A turning gear in a toy robot moves a claw through a rod. This pin stands off-centre in the gear and carries the rod's joint.

Distances count outward from the gear's outer face.

- The gear's hub is 7.8 mm thick. The round hole beside it is 4.9 mm wide; each end lies 0.8 mm below the hub's face, with room 6.2 mm in diameter.
- A fixed beam stands 0.2 mm behind the gear's inner face.
- Outside, the joint has a cross socket for an axle 4.7 mm over the tips with 1.8 mm arms. It starts at 0.2 mm and is 7.95 mm deep. The joint must not turn with the gear, so the pin turns in the gear's hole.
- The rod pushes and pulls across the pin with up to 11 N, at 14.1 mm.
- The gear turns at 74 rpm, dry and indoors.
- The child fits the pin by hand. Quantity: 50,000 a year.

The pin must run in one piece and hold fast in the other, so it has two different ends. A smooth round shank of 4.7 mm turns in the 4.9 mm hole. A cross-shaped end, about 8 mm long, presses into the joint's socket.

Acetal suits both jobs: it slides dry on the gear and bears the bending. The rod's 11 N act 14 mm from the root of the cross, which makes 154 N mm. With a section modulus of 6.7 mm³ that is 23 MPa, about a third of what acetal stands.

The beam behind the gear leaves no room for a normal head. The head is therefore 6 mm wide and only 0.7 mm thick, and lies in the 0.8 mm at the hole's end, flush with the hub's face. Head and joint together keep the pin in place, so it needs no snap. A 2.6 mm bore from the head thins the shank to a wall of about 1 mm, which moulds without sink marks on the running face.

The model, in CadQuery:

```python
"""Crank pin. A head and a smooth shank for the crank gear, and an axle end for the rod's joint.

x runs along the pin toward its head, so inward; x = 0 lies 0.1 mm outside the gear's outer face.
"""

import cadquery as cq

U = 8  # hole and stud pitch
GAP = 0.1  # each element stays this far inside its cell of the grid
RECESS = 0.8
AXLE_D = 4.7
AXLE_ARM = 1.8
PIN_BORE = 3.1
PIN_COLLAR = 6


def across(x):
    """The workplane across the pin at `x`."""
    return cq.Workplane("YZ").workplane(offset=x)


# axle and smooth shank share one diameter
pin = (
    across(GAP - U)
    .circle(AXLE_D / 2)
    .extrude(2 * U - RECESS - GAP)
    .faces("<X")
    .chamfer(0.4)
)

# the four corners between the axle's arms
corners = (
    across(GAP - U)
    .rarray(U / 2 + AXLE_ARM, U / 2 + AXLE_ARM, 2, 2)
    .rect(U / 2, U / 2)
    .extrude(U)
)
collar = across(U - RECESS).circle(PIN_COLLAR / 2).extrude(RECESS - GAP)
bore = across(1.6).circle((PIN_BORE - 0.5) / 2).extrude(U - 1.6)

result = pin.cut(corners).union(collar).cut(bore)
```
